Please draw the lid for a motor's terminal box. It closes the box against coolant splashes (IP55) and gives the wiring some headroom.

The box mouth is 75 mm square with 6 mm corner radii, and a gasket lies on it, 0.85 mm thick when squeezed. Four M4 x 12 screws, with 8 mm heads and 0.9 mm lock washers, go in at ±31.5 mm both ways; the box is tapped 8.3 mm deep. Wire loops rise up to 7 mm above the mouth inside. Outside, the lid may stand 20 mm high. It must be earthed through its screws, and it gets knocked by tools. Plan for 10,000 a year.

Knocks and earthing through the screws both point to metal, so the lid is die cast in A380 and painted. The lock washers bite through the paint and make the contact.

It is 12 mm high with a 2.5 mm roof, which leaves 9.5 mm inside for the 7 mm wire loops. The sides have 4° of draft and the top edge is rounded by 3 mm.

At full height the 12 mm screws would not reach the box. Each corner is therefore notched down to an ear 4 mm thick. After washer, ear and gasket, 6.2 mm of screw is left for the thread, short of its 8.3 mm depth. The notches also keep the heads below the lid's top. The inside follows the notches, so the walls stay near 2.5 mm all round and the casting cools evenly.

The part in CadQuery (millimetres):

```python
"""Box lid."""

import cadquery as cq

BOX_MOUTH = 75
BOX_R = 6
BOX_WALL = 2.5
LID_H = 12
LID_EAR = 4
LID_SCREW = 31.5


def corners(x, y):
    return [(x, y), (-x, y), (-x, -y), (x, -y)]


def rounded_square(size, r):
    return cq.Sketch().rect(size, size).vertices().fillet(r)


def notched_square(half, notch, r):
    """A square that passes inside a screw boss at each corner."""
    inner = notch + 0.1
    return (
        cq.Sketch()
        .rect(2 * half, 2 * half)
        .push(corners(half, half))
        .rect(2 * (half - notch), 2 * (half - notch), mode="s")
        .reset()
        .vertices(cq.selectors.BoxSelector((-inner, -inner, -1), (inner, inner, 1)))
        .fillet(r)
        .reset()
        .vertices(">X or <X or >Y or <Y")
        .fillet(1.8)
        .reset()
    )


def box_room(wall=BOX_WALL, boss=4.2):
    """The opening of box and lid, which passes inside the four lid screws."""
    return notched_square(BOX_MOUTH / 2 - wall, LID_SCREW - boss, boss - 1)


lid = (
    cq.Workplane("XY")
    .placeSketch(rounded_square(BOX_MOUTH, BOX_R))
    .extrude(LID_H, taper=4)
    .faces(">Z")
    .edges()
    .fillet(3)
)

# the screw heads lie in notches
for x, y in corners(LID_SCREW + 5.5, LID_SCREW + 5.5):
    notch = (
        cq.Workplane("XY", origin=(x, y, LID_H + 1))
        .placeSketch(rounded_square(21, 5))
        .extrude(LID_EAR - LID_H - 1, taper=3)
    )
    lid = lid.cut(notch)

room = cq.Workplane("XY").placeSketch(box_room(boss=6.7)).extrude(LID_H - BOX_WALL, taper=3)
lid = lid.cut(room)

for x, y in corners(LID_SCREW, LID_SCREW):
    screw_hole = cq.Workplane("XY", origin=(x, y, 0)).circle(4.5 / 2).extrude(LID_EAR, taper=-3)
    lid = lid.cut(screw_hole)

result = lid
```
